When a 16 kg battery drawer is pulled out at 0.3 m/s, a metal hook under it runs against the inside of the tub's sill. This part lies between the two and softens the blow. The hook's face is flat, 44 mm wide and 11 mm high; measured from its lower end, the sill covers the first 9 mm. The hook and its screws should see less than 1.2 kN. The place is damp and goes down to -20 °C, and the part has to last for years of battery changes, at 200 robots a year.

The drawer brings 0.5 x 16 x 0.3² = 0.7 J. If a pad takes that in 1.5 mm with a steadily rising force, the peak is 2 x 0.7 / 0.0015, about 950 N, which is under the limit.

EPDM rubber suits damp and frost. The pad is 6 mm thick, so 1.5 mm is a quarter of its thickness, a squeeze that rubber recovers from. The sill touches 44 x 9 mm of it, so the pressure peaks at 2.4 MPa. The real force depends on the hardness and on the cold, and is to be tested.

It is 44 mm long, the hook's full width, and 10 mm high. Its lower edge is flush with the hook's lower end, so it covers all that the sill can reach. A plain rectangle with 1 mm corners is laser cut from sheet and glued to the hook. Screws would take up room on the small face and could strike the sill.

The model, in CadQuery:

```python
"""Stop pad."""

import cadquery as cq

DOG_W = 44
DOG_PAD = (10, 6)


def make_stop_pad():
    """Takes the 0.7 J of a drawer pulled at 0.3 m/s in 1.5 mm, with 950 N.

    The origin is the middle of the glued face, 5 mm above the hook's lower end; z points to the sill.
    """
    return (
        cq.Workplane("XY")
        .rect(DOG_W, DOG_PAD[0])
        .extrude(DOG_PAD[1])
        .edges("|Z")
        .fillet(1)
    )


result = make_stop_pad()
```
